A floor robot's brush roller, 44 mm across and up to 150 mm long, is dropped in from below. This part is the room it turns in, and leads the dirty air on to the bin. Datum: the roller's axis at mid-length, 8.5 mm above the chassis floor's inner face. The floor's opening is 182 mm wide, from 29 mm ahead to 36 mm behind. A guard closes it from below: two tongues, 14 mm wide and 45 mm to either side, hook 2.2 mm over its front edge, and two latches, 12 mm wide and 60 mm to either side, as far over its rear edge; they stand up to 3.2 mm above the floor. Chassis bosses, 4.6 mm thick and 4 mm high, stand at 78 mm to either side, 35.5 mm ahead, and at 42 mm, 43 mm behind. The bin's inlet, 58 by 16 mm, starts 12.5 mm above the floor; the bin's face is 29.7 mm behind, less 2.3 mm for a seal. The skirt of the bin's well ends 10 mm above the floor; this part carries it on down, with a gap for a pump's leads 87.3 mm to the right. At the left a gear case's 14 mm neck enters, with screws 19.4 mm ahead and behind, 5.15 mm above the floor. Its motor hangs 34 mm above the floor. At the right the roller has a 12 mm bearing cap, 6 mm long. Suction 4 kPa; 50,000 a year.

The motor overhead and the roller below leave little height. A half-round tunnel of 23.4 mm radius gives the roller about 1 mm all round. With a 1.8 mm wall its roof reaches 33.3 mm above the floor, just under the motor at 34 mm.

ABS is stiff enough for 4 kPa on a curved wall and moulds accurately. One moulding holds both ends of the roller, so they stay in line. The right end has a 12.2 mm seat, open toward the floor, so that the bearing cap can drop in with the roller. A seat of 12 mm would be no wider than the cap and might pinch it; 12.2 mm leaves 0.1 mm all round. The left wall has a 14.3 mm hole for the gear case's neck and two bosses for its screws.

A throat rises behind the tunnel to a window that matches the bin's inlet. A slide forms it, as it lies across the mould's draw. A 2 mm flange rests on the floor, and four cupped ears slip over the chassis bosses and locate the part before it is screwed down.

The part in FreeCAD (millimetres):

```python
"""Roller housing. It lies on its back: z runs down toward the floor, ahead is -y and left is -x.
The brief's datum is at (0, -12, 74), and the chassis floor's inner face at z = 82.5."""

import math
import FreeCAD as App
import Part
from FreeCAD import Vector

UNDER = 85  # underside; the floor lies 10 beyond it when the robot drives
SKIN, WALL, THIN = 2.5, 2, 1.6  # floor and outer wall, inner walls, small mouldings
FLOOR = UNDER - SKIN
SEAM = 72.5  # between chassis and upper shell
PILOT = 1.75
CLEAR = 2.5
BOSS = 4.6
LOW_EAR_SEAT, LOW_EAR_TOP = 78.5, 77
BAY_W, BAY_FRONT, BAY_REAR = 182, -41, 24
LATCH_X = 60
LATCH_Z = 79.3
TONGUE_X = 45
TUNNEL_X, TUNNEL_Y, TUNNEL_Z, TUNNEL_R = 76.5, -12, 74, 23.4  # the place of a roller of 44, which presses 1 into the floor
IDLER_D, IDLER_L = 12.2, 6  # the seat of the bearing cap of 12 at the roller's far end, which the roller's guard closes
INLET_W, INLET_Z, THROAT_Y = 58, (54, 70), 15.7
BAY_EARS = [(-78, -47.5), (78, -47.5), (-42, 31), (42, 31)]
ROLLER_STAGES = [(0.6, 12, 68, 24), (0.7, 18, 21, 13.65)]  # 6.6 to 1
ROLLER_L = sum(stage[3] for stage in ROLLER_STAGES)
ROLLER_BOX_X = -79
ROLLER_BOX_H = 10.6
ROLLER_BOX_EARS = [(41, 19.4), (41, -19.4)]
BIN_X = 95.2
BIN_FRONT = 17.3
LOBE_Y = 46.5
BIN_DRAFT = 0.6
CONTACTS_AT = (85.8, 33.3)
X, Z = Vector(1, 0, 0), Vector(0, 0, 1)


def taper(length, draft):
    return abs(length) * math.tan(math.radians(draft))


def span(x0, x1, y0, y1, z, r=0):
    """A rectangle's wire at z, with corners of radius r."""
    if not r:
        return Part.makePolygon([Vector(x0, y0, z), Vector(x1, y0, z), Vector(x1, y1, z), Vector(x0, y1, z), Vector(x0, y0, z)])
    corners = [(x0 + r, y0 + r, 180), (x1 - r, y0 + r, 270), (x1 - r, y1 - r, 0), (x0 + r, y1 - r, 90)]
    arcs = [Part.makeCircle(r, Vector(x, y, z), Z, start, start + 90) for x, y, start in corners]
    edges = []
    for arc, following in zip(arcs, arcs[1:] + arcs[:1]):
        edges += [arc, Part.makeLine(arc.valueAt(arc.LastParameter), following.valueAt(following.FirstParameter))]
    return Part.Wire(edges)


def prism(x0, x1, y0, y1, z0, z1, draft=1, r=0):
    """The rectangle at z0, drawn out to z1 and narrowing by its draft on the way."""
    d = taper(z1 - z0, draft)
    return Part.makeLoft([span(x0, x1, y0, y1, z0, r),
                          span(x0 + d, x1 - d, y0 + d, y1 - d, z1, r - d if r else 0)], True, True)


def block(w, h, x, y, z0, z1):
    return prism(x - w / 2, x + w / 2, y - h / 2, y + h / 2, z0, z1)


def pin(d, at, way, length, draft=1):
    """A round pin that narrows by its draft along its way."""
    return Part.makeCone(d / 2, d / 2 - taper(length, draft), length, at, way)


def ear(point, way):
    """A cup that fits over the chassis' boss, on a tab that runs its way to the module's rim."""
    r = BOSS / 2 + 2
    wires = []
    for z, w in ((FLOOR, r), (FLOOR - WALL, r - taper(WALL, 1))):
        wires.append(Part.Wire([
            Part.makeLine(Vector(0, -w, z), Vector(4, -w, z)),
            Part.makeCircle(w, Vector(4, 0, z), Z, -90, 90),
            Part.makeLine(Vector(4, w, z), Vector(0, w, z)),
            Part.makeLine(Vector(0, w, z), Vector(0, -w, z)),
        ]))
    tab = Part.makeLoft(wires, True, True)
    cup = pin(2 * r, Vector(0, 0, FLOOR), -Z, FLOOR - LOW_EAR_TOP)
    return cup.fuse(tab).removeSplitter().rotated(Vector(), Z, way).translated(Vector(*point, 0))


def trough(r, z, flare, x0, x1):
    """A round bottom about the roller's y and z, open to the floor, drawn out along x."""
    a, b = Vector(x0, TUNNEL_Y - r, z), Vector(x0, TUNNEL_Y + r, z)
    c, d = Vector(x0, TUNNEL_Y + r + flare, FLOOR), Vector(x0, TUNNEL_Y - r - flare, FLOOR)
    wire = Part.Wire([
        Part.Arc(a, Vector(x0, TUNNEL_Y, z - r), b).toShape(),
        Part.makeLine(b, c),
        Part.makeLine(c, d),
        Part.makeLine(d, a),
    ])
    return Part.Face(wire).extrude(Vector(x1 - x0, 0, 0))


def bay_curb():
    """It carries the skirt of the bin's well on down to the floor"""
    z0, z1 = FLOOR - WALL, SEAM + 0.2
    well = lambda t, draft: prism(-BIN_X - t, BIN_X + t, BIN_FRONT - t, LOBE_Y + t, z0, z1, draft, 4.5 + t)
    ring = well(1.8, 0.6).cut(well(0, -0.6))
    end = BAY_W / 2 + 2
    gap = CONTACTS_AT[0]  # with a gap for the pump's leads
    return [ring.common(prism(x0, x1, 0, BAY_REAR, z0, z1, 0.6))
            for x0, x1 in ((-end, -32), (32, gap), (gap + 3, end))]


def throat_window():
    window = prism(-INLET_W / 2 + 0.15, INLET_W / 2 - 0.15, INLET_Z[0] + 0.15, INLET_Z[1] - 0.15,
                   -TUNNEL_Y - 8, -THROAT_Y - 25, -0.6, 1.85)
    return window.rotated(Vector(), X, 90)


ROLLER_BOSSES = [(TUNNEL_Y + y, TUNNEL_Z - ROLLER_L + x) for x, y in ROLLER_BOX_EARS]


def tunnel(t):
    side = trough(TUNNEL_R + t, TUNNEL_Z + 0.4, 0, -90, 90)
    return block(2 * (TUNNEL_X + t), 2 * (TUNNEL_R + t) - 0.2, 0, TUNNEL_Y, FLOOR, 45).common(side)


def idler(t):
    side = trough(IDLER_D / 2 + t, TUNNEL_Z, 0.3, 60, 90)
    return prism(TUNNEL_X - 1, TUNNEL_X + IDLER_L + t, -30, 10, FLOOR, 60).common(side)


def throat(t, top):
    return prism(-31.4 - t, 31.4 + t, TUNNEL_Y, THROAT_Y - 1.8 + t, FLOOR, top, BIN_DRAFT)


def channels(t, top):
    return ([block(13 + 2 * t, 24 + 2 * t, x, 15, FLOOR, top) for x in (-LATCH_X, LATCH_X)]
            + [block(15 + 2 * t, 9 + 2 * t, x, BAY_FRONT + 2.15, FLOOR, top) for x in (-TONGUE_X, TONGUE_X)])


boss_top = ROLLER_BOX_X - ROLLER_BOX_H + WALL

pads = [
    prism(-TUNNEL_X - 1.8, BAY_W / 2 + 2, BAY_FRONT - 3, BAY_REAR + 2, FLOOR, FLOOR - WALL, 0, 1),
    prism(-BAY_W / 2 - 2, -TUNNEL_X, BIN_FRONT - 3.3, BAY_REAR + 2, FLOOR, FLOOR - WALL, 0),
]
pads += bay_curb()
pads += [tunnel(1.8), idler(1.8), throat(1.8, INLET_Z[0] - 3)]
pads += channels(THIN, LATCH_Z - 0.3 - THIN)
pads += [ear(point, way) for point, way in zip(BAY_EARS, (90, 90, -90, -90))]
pads += [pin(BOSS, Vector(boss_top, y, z), X, -TUNNEL_X - 0.5 - boss_top, -0.6) for y, z in ROLLER_BOSSES]
body = pads[0].multiFuse(pads[1:]).removeSplitter()

pockets = []
for x, y in BAY_EARS:
    pockets.append(pin(BOSS + 0.7, Vector(x, y, FLOOR), -Z, FLOOR - LOW_EAR_SEAT))
    pockets.append(Part.makeCylinder(CLEAR / 2, LOW_EAR_SEAT - LOW_EAR_TOP, Vector(x, y, LOW_EAR_TOP)))
# Deep holes, which narrow so that their pins draw
pockets += [pin(PILOT, Vector(boss_top, y, z), X, -TUNNEL_X - 2 - boss_top, 0.6) for y, z in ROLLER_BOSSES]
pockets += [tunnel(0), idler(0), throat(0, INLET_Z[1] + 1.8)]
pockets += channels(0, LATCH_Z - 0.3)
pockets.append(throat_window())
pockets.append(Part.makeCylinder(14.3 / 2, 4, Vector(-TUNNEL_X - 3, TUNNEL_Y, TUNNEL_Z), X))
for pocket in pockets:
    body = body.cut(pocket)

result = body.removeSplitter()
Part.show(result)
```
